The rope drum of a small workshop hoist needs a bearing at its far end, which also limits how far the drum can shift toward the frame. Measured from the inner face of the frame's boss, a flat 31 mm across, the seat is a 26 mm bore running 13 mm outward; the drum shaft's 19.86 mm journal passes through to the seat's outer end, and the drum's hub, with a 25 mm bore, ends 3.96 mm inside the face and must keep 1 mm of end float. The rope and the gearing load this bearing with up to 4.5 kN, a quarter more in the load test, at 40 rpm for 2 minutes in any ten, among dust and splashing water and with no oil supply; 30,000 are needed a year.

A slow, heavily loaded journal with only hand greasing suits a plain bush of tin bronze, CuSn12. Less its groove and chamfers, the 16 mm length bears on about 12 mm, so the pressure is 4500 / (20 × 12) = 19 MPa, at a sliding speed of only 0.04 m/s.

The outside is 26.05 mm, a press fit of 0.05 in the seat, with a 15° lead-in. Pressing closes the 20 mm bore by about 0.04, which leaves some 0.1 mm of play on the journal.

The flange is 2.96 mm thick: the hub stands 3.96 mm from the boss, so 1 mm of float remains. Its 31 mm diameter covers the boss's flat face and overlaps the rim of the hub's bore.

A groove 2 mm wide and 0.75 mm deep near the middle of the bore stores grease. Seat and bore are turned in one chucking from cored bar, so they run true to each other.

CAD program (build123d, mm):

```python
"""Drum bush. Flanged bronze bush with a groove that is packed with grease; its flange sets the drum's end float.
Origin on the axis, 3.04 outward of the boss's inner face; Z points outward, away from the drum."""

from build123d import *

LEAD_IN = 0.5
SHEET = 3.04
END_X = 492
BOSS_LENGTH = 10
BUSH_D, BUSH_FLANGE_D, BUSH_PRESS, GREASE_GROOVE = 26, 31, 0.05, (21.5, 2)
DRUM_X = 355
DRUM_WIDTH = 121
HUB_NECK = 9
JOURNAL_D = 20
END_FLOAT = 1


def outline(*corners, on=Plane.XY):
    """A polygon; a third number rounds that corner."""
    with BuildSketch() as sketch:
        with BuildLine():
            Polyline(*[corner[:2] for corner in corners], close=True)
        make_face()
        for x, y, radius in (corner for corner in corners if len(corner) == 3):
            fillet(sketch.vertices().sort_by_distance((x, y, 0))[0], radius)
    return on * sketch.sketch


def turned(*corners, at=(0, 0), mode=Mode.ADD):
    """Revolves a half section of (radius, height) about the upright through at."""
    revolve(outline(*corners, on=Plane((*at, 0), (1, 0, 0), (0, -1, 0))), Axis((*at, 0), (0, 0, 1)), mode=mode)


def shaft_end(radius, height, way, size=LEAD_IN):
    """The corners of a chamfer, in rising order; the round lies on from it that way. A negative size gives a bore's mouth."""
    return [(radius - size, height), (radius, height + way * abs(size))][::way]


def press_end(radius, height, way):
    """A lead-in of 15 degrees for a press fit or a seal's lip."""
    return [(radius - 0.4, height), (radius, height + way * 1.5)][::way]


def plain_bore(d, start, end):
    return [*shaft_end(d / 2, start, 1, -0.7), *shaft_end(d / 2, end, -1, -0.7)]


def ring_groove(groove, end, surface_d, at=(0, 0)):
    d, width = groove
    turned((d / 2, end - width), (d / 2, end), (surface_d / 2, end), (surface_d / 2, end - width), at=at, mode=Mode.SUBTRACT)


def drum_bush_section():
    """Outside and bore, each from the flange."""
    face, seat = DRUM_X + DRUM_WIDTH + HUB_NECK + END_FLOAT - END_X, (BUSH_D + BUSH_PRESS) / 2
    outside = [*shaft_end(BUSH_FLANGE_D / 2, face, 1), (BUSH_FLANGE_D / 2, -SHEET), (seat, -SHEET), *press_end(seat, BOSS_LENGTH, -1)]
    return outside, plain_bore(JOURNAL_D, face, BOSS_LENGTH)


outside, bore = drum_bush_section()
with BuildPart() as bush:
    turned(*outside, *bore[::-1])
    ring_groove(GREASE_GROOVE, GREASE_GROOVE[1], JOURNAL_D)

result = bush.part
```
